A UAV's main landing leg is a flat spring that must stay free to bend up and down, yet mustn't be dragged backwards by the brakes. Design the diagonal brace that stops this: it joins a clamp on the leg to a lug under the fuselage, 501 mm away from bolt to bolt.

Both ends lie flat against their neighbours under M8 bolts, and both bolts are square to the same plane. Braking pulls on it with 2.2 kN; rolling backwards can push with about as much. It hangs in the airstream, rain and runway grit. Two go on each aircraft, 48 a year.

With only a pull or push between two bolts, a straight tube is the lightest answer. I use 25.4 x 1.6 mm 6061 tube and press its ends flat in the bending shop's press. That makes the eyes out of the tube itself, with no welded or riveted fittings.

Buckling settles the tube: over 501 mm a plain one holds about 23 kN, ten times the load, which leaves room for the softer flats. The flats are 3.2 mm thick, 39 mm wide and 48 mm long, room for a bolt head and washer. At the 8.2 mm eye the bearing pressure is 2.2 kN / (8.2 x 3.2) = 84 MPa.

Round and flat blend over about 30 mm. The tube must be bought annealed: hard 6061-T6 stretches only about 10% and would split along folds pressed this tight. Once pressed, the strut is solution treated, quenched and aged to T6. The folded edges are still the place to inspect for cracks, after pressing and in service. Paint covers the outside.

The model, in CadQuery:

```python
"""Drag strut. A tube along z, pressed flat at both ends; its eyes lie at z = 0 and DRAG_L, and look along x."""

import math
import cadquery as cq

AXLE_X = 2390
CLAMP_AT = 195
CLAMP_BOLTS = 124
LUG_AT = 465
LUG_X = 1906
STRUT_D = 25.4
STRUT_WALL = 1.6

STRUT_ENDS = [(-CLAMP_BOLTS / 2, CLAMP_AT), (LUG_X - AXLE_X, LUG_AT)]
DRAG_L, DRAG_EYE, DRAG_FLAT = round(math.dist(*STRUT_ENDS), 1), 15, 48

width = math.pi * (STRUT_D - STRUT_WALL) / 2 + STRUT_WALL
start = DRAG_FLAT - DRAG_EYE
round_at = start + 1.2 * STRUT_D
bore_d = STRUT_D - 2 * STRUT_WALL

flat = (
    cq.Workplane("XY", origin=(0, 0, -DRAG_EYE))
    .slot2D(width, 2 * STRUT_WALL, 90)
    .extrude(DRAG_FLAT)
)
neck = (
    cq.Workplane("XY", origin=(0, 0, start))
    .slot2D(width, 2 * STRUT_WALL, 90)
    .workplane(offset=round_at - start)
    .slot2D(STRUT_D + 0.02, STRUT_D, 90)
    .loft(ruled=True)
)
tube = (
    cq.Workplane("XY", origin=(0, 0, round_at))
    .slot2D(STRUT_D + 0.02, STRUT_D, 90)
    .extrude(DRAG_L / 2 - round_at)
)
inside = (
    cq.Workplane("XY", origin=(0, 0, start + 0.05))
    .slot2D(width - 2 * STRUT_WALL, 0.04, 90)
    .workplane(offset=round_at - start - 0.05)
    .slot2D(bore_d + 0.02, bore_d, 90)
    .workplane(offset=DRAG_L / 2 - round_at)
    .slot2D(bore_d + 0.02, bore_d, 90)
    .loft(ruled=True)
)
eye = cq.Workplane("YZ").circle(8.2 / 2).extrude(2 * STRUT_WALL, both=True)

strut = (
    flat.union(neck)
    .union(tube)
    .cut(inside)
    .cut(eye)
    .mirror("XY", (0, 0, DRAG_L / 2), union=True)
)

result = strut
```
